- During a catapult launch the drone's nose tries to rise. This piece stands on the launch carriage near the tail and stops that.
- Datum: the axis of the carriage's fork pins. The carriage has a level pad, adjustable in height, centred 512 mm behind it.
- The belly above the pad slopes: 52.6 mm below the datum at 497 mm behind it, and 46.7 mm below at 527 mm. It also curves gently across.
- The belly is a polycarbonate skin, 1.5 mm thick. A 4 mm plywood frame stands on it inside, 512 mm behind the datum.
- Load: about 350 N, pressing down on the pad, for each launch.
- It stays on the aircraft in flight, in rain and dust. 40 a year.

The thin skin can't take 350 N by itself, so the piece must sit right under the frame. I centre it there, 30 mm long and 30 mm wide.

Its underside is level, to stand flat on the pad, and its top copies the belly with a 0.12 mm gap for glue. That makes a wedge, just over 1 mm high at the front edge and about 7 mm at the rear. Keeping the front edge that low leaves little step in the airstream. The upright corners are rounded by 4 mm.

The belly gets deeper towards the nose, and from 6 mm ahead of the piece it hangs lower than the piece's underside. So the carriage's pad must be no longer than the piece, 30 mm, or it could press on the bare skin.

On the pad the pressure averages 350 N over 890 mm², or 0.4 MPa. Under the frame, which takes the load on a strip of 4 x 30 mm, it is 2.9 MPa, and that is still little for PA12. The doubly curved top decides the process: sintering makes it directly, and the piece is then painted and bonded on.

The part in CadQuery (millimetres):

```python
"""Rear launch rest. The carriage's forks push below the centre of gravity, so the nose wants to rise. This wedge stands on the carriage behind them, and takes that moment into the plywood boom frame: 350 N.
The origin is at the drone's nose, on the thrust line; y runs aft and z up. The axis of the fork pins lies at y = 1030, z = -48."""

import math
import cadquery as cq

GLUE = 0.12  # bond line under a skin
PLY = 4
HULL = [(0, 0), (10, 25), (60, 60), (120, 83), (200, 102), (300, 117), (420, 127), (560, 133), (720, 136), (900, 136), (1050, 132),
        (1220, 122), (1400, 106), (1580, 85), (1720, 66), (1830, 53), (1950, 44), (2080, 39), (2210, 36)]  # station, half width
NOSE_Y, BOOM_END = HULL[1][0], HULL[-1][0]
POD = (10, 420, 1200, 1750)  # the round nose fills out to the pod between the first two stations, and is round again at the last
BACK, BELLY, SQUARENESS, LEAN = -0.14, 0.27, 0.6, 0.035  # the pod's height and depth over its half width, its fullness and draft
STATIONS = [NOSE_Y, 14, 20, 28, 40, 56, 78, 106, 140, 185, 240, 300, *range(370, 2200, 70), BOOM_END]
REAR_REST = (30, 30, 1.2)  # under the boom frame: width, length, and height at its front edge
BOOM_FRAME = (1540, PLY, 34)


def hull_bends():
    """Second derivatives of the batten through the squares of the half widths."""
    ys, values = [y for y, _ in HULL], [w * w for _, w in HULL]
    factors, bends = [0], [0]
    for i in range(1, len(ys) - 1):
        before, after = ys[i] - ys[i - 1], ys[i + 1] - ys[i]
        pivot = 2 * (before + after) - before * factors[-1]
        factors.append(after / pivot)
        bends.append((6 * ((values[i + 1] - values[i]) / after - (values[i] - values[i - 1]) / before) - before * bends[-1]) / pivot)
    bends.append(0)
    for i in range(len(ys) - 2, 0, -1):
        bends[i] -= factors[i] * bends[i + 1]
    return bends


def half_width(y):
    k = max(i for i, (s, _) in enumerate(HULL[:-1]) if s <= y)
    (y0, w0), (y1, w1), bends = HULL[k], HULL[k + 1], hull_bends()
    t = (y - y0) / (y1 - y0)
    return math.sqrt((1 - t) * w0 ** 2 + t * w1 ** 2 + (((1 - t) ** 3 - (1 - t)) * bends[k] + (t ** 3 - t) * bends[k + 1]) * (y1 - y0) ** 2 / 6)


def hull_point(y, turn, side, depth=0):
    """On the upper (1) or lower (-1) shell at station y; turn runs from the left seam (0) to the right one (pi)."""
    def surface(y, turn):
        rise, fall = (min(max((y - a) / (b - a), 0), 1) for a, b in (POD[:2], POD[2:]))
        pod = rise * rise * (3 - 2 * rise) * (1 - fall * fall * (3 - 2 * fall))
        w, n, c, s = half_width(y), 2 + SQUARENESS * pod, math.cos(turn), math.sin(turn)
        r = (abs(c) ** n + abs(s) ** n) ** (-1 / n)
        z = w * (1 + pod * (BACK if side > 0 else BELLY)) * r * s
        return cq.Vector((w - LEAN * pod * z) * r * c, y, side * z)
    point = surface(y, turn)
    if not depth:
        return point
    along = surface(y, turn + 1e-4) - surface(y, turn - 1e-4)
    outward = cq.Vector(along.z, 0, -along.x).normalized() * side
    slope = (surface(y + 0.05, turn) - surface(y - 0.05, turn)).dot(outward) * 10
    return point - outward * (depth * math.hypot(1, slope))


def hull(y, side, depth):
    """The upper shell's edge from left to right, or the lower one's from right to left."""
    points = [hull_point(y, k * math.pi / 16, side, depth) for k in range(17)]
    for k in (0, -1):
        points[k] = cq.Vector(points[k].x, y, 0)
    ways = [(hull_point(y, t + 1e-3, side, depth) - hull_point(y, t, side, depth)) * (math.pi / 16e-3) for t in (0, math.pi - 1e-3)]
    if side < 0:
        points, ways = points[::-1], [way * -1 for way in ways[::-1]]
    return cq.Edge.makeSpline(points, tangents=ways, parameters=list(range(17)), scale=False)


def stations_round(y0, y1):
    first, last = (sum(s <= y for s in STATIONS) for y in (y0, y1))
    return STATIONS[max(first - 3, 0):last + 3]


def hull_room(depth, y0, y1):
    """All that lies deeper than depth."""
    return cq.Solid.makeLoft([cq.Wire.assembleEdges([hull(s, 1, depth), hull(s, -1, depth)]) for s in stations_round(y0, y1)])


(width, length, height), y = REAR_REST, BOOM_FRAME[0] + BOOM_FRAME[1] / 2
bottom = hull_point(y - length / 2, math.pi / 2, -1).z - height

result = (
    cq.Workplane("XY", origin=(0, y, bottom))
    .box(width, length, -60 - bottom, centered=(True, True, False))
    .edges("|Z").fillet(4)
    .cut(cq.Workplane(obj=hull_room(-GLUE, y - length, y + length)))
)
```
